- The station's earth cable is bolted to the transformer's frame here.
- It stands on the outer face of a 5 mm mild steel leg and points straight out. Nothing near it limits its size.
- At its free end it takes an M12 cable lug up to 5 mm thick, under an M12 x 20 bolt with a 3 mm conical washer.
- It must carry an earth fault of 12 kA for 2 s.
- The contact face stays bare for life in damp, dusty mine air, while the frame around it is painted.
- Quantity: 150 a year.

A bare contact face in damp air rules out mild steel, so this is 304 stainless, turned and tapped from bar.

Stainless conducts poorly, and the fault current sets the diameter. Round the M12 thread a 30 mm boss leaves 594 mm², so 12 kA is 20 A/mm² and heats it by roughly 150 K in 2 s. A 20 mm boss would leave 201 mm² and heat about nine times as much.

With the thickest lug the bolt enters 12 mm, one diameter. With no lug it enters 17 mm, so a thread 20 deep never lets it bottom. The drilling goes to 25 mm, or 28 with its point. A length of 36 leaves 8 mm solid at the welded end. Both rims have a 1 mm chamfer.

CAD program (OpenSCAD, mm):

```openscad
// Earth boss.

$fn = 96;

EARTH_D = 30;
EARTH_L = 36;
EARTH_EDGE = 1;
EARTH_HOLE = [12, 20, 25];  // thread, tapped, drilled
TAP_DRILL = [[6, 5], [8, 6.8], [10, 8.5], [12, 10.2], [16, 14]];
DRILL_POINT = 118;  // a blind hole's end
MOUTH = 0.3;        // the chamfer past a thread's root
eps = 0.01;

// The room of a blind tapped hole, down from z = 0.
module tapped_hole(size, tapped, drilled) {
    root = size / 2;
    core = lookup(size, TAP_DRILL) / 2;
    point = drilled + core / tan(DRILL_POINT / 2);
    rotate_extrude()
        polygon([
            [0, -point],
            [core, -drilled],
            [core, -tapped],
            [root, -tapped],
            [root, -MOUTH],
            [root + MOUTH, 0],
            [root + MOUTH, eps],
            [0, eps]
        ]);
}

// A round bar down from z = 0, chamfered at both ends.
module bar(across, long, edge) {
    r = across / 2;
    rotate_extrude()
        polygon([
            [0, -long],
            [r - edge, -long],
            [r, edge - long],
            [r, -edge],
            [r - edge, 0],
            [0, 0]
        ]);
}

difference() {
    bar(EARTH_D, EARTH_L, EARTH_EDGE);
    tapped_hole(EARTH_HOLE[0], EARTH_HOLE[1], EARTH_HOLE[2]);
}
```
